Please join two 4 mm shafts end to end, just outside a thruster's pod and in open sea water.

Use the point where the shafts meet as datum. The motor's shaft has a flat 0.5 mm deep along its last 7 mm, and its last 2 mm taper to 2.5 mm across. The propeller's shaft has a notch of the same depth, 4 mm long, centred 4 mm from its end. The pod's nose is 9 mm from the datum on the motor's side; the propeller's hub begins 46 mm away on the other.

The joint carries 0.17 N m in both directions at 3,300 rpm, and 13 N of push or pull. The propeller shaft has no outer bearing, so the joint must hold it straight. A bent shaft has to be changed on deck with a hexagon key. Six are needed a year.

A flexible coupling would let the unsupported propeller shaft wander, so the joint is a rigid sleeve. It is 16 mm long and gives each shaft 8 mm of a reamed 4.02 mm bore. That leaves 1 mm to the pod's nose. The motor's shaft bears on only 6 mm of its 8, since its tip tapers.

Two M3 set screws, 4 mm from either end, bear on the flat and in the notch. Torque is then carried by the flats and not by friction alone, in both directions; at the shaft's surface it amounts to 0.17 / 0.002 = 85 N. The ends of the notch also stop the propeller shaft from drawing out.

The outside is 10 mm, which leaves a 3 mm wall, or six turns of M3 thread. Both threads lie in one line, so one key reaches them from the same side. The sleeve is turned from 316 bar for sea water, and its edges are chamfered to lead the shafts in.

CAD program (FreeCAD, mm):

```python
"""Coupler. Its end on the motor's side is z = 0, and the shafts meet at z = 8."""

import FreeCAD as App
import Part
from FreeCAD import Vector

COUPLER_D = 10
COUPLER_L = 16
COUPLER_BORE = 4.02
SET_SCREW_AT = 4


def ring(inner, outer, z0, z1):
    base = Vector(0, 0, z0)
    return Part.makeCylinder(outer / 2, z1 - z0, base).cut(Part.makeCylinder(inner / 2, z1 - z0, base))


part = ring(COUPLER_BORE, COUPLER_D, 0, COUPLER_L)
part = part.makeChamfer(0.3, [e for e in part.Edges if isinstance(e.Curve, Part.Circle)])
for z in (SET_SCREW_AT, COUPLER_L - SET_SCREW_AT):
    part = part.cut(Part.makeCylinder(3 / 2, COUPLER_D, Vector(0, 0, z), Vector(1, 0, 0)))

result = part
Part.show(result)
```
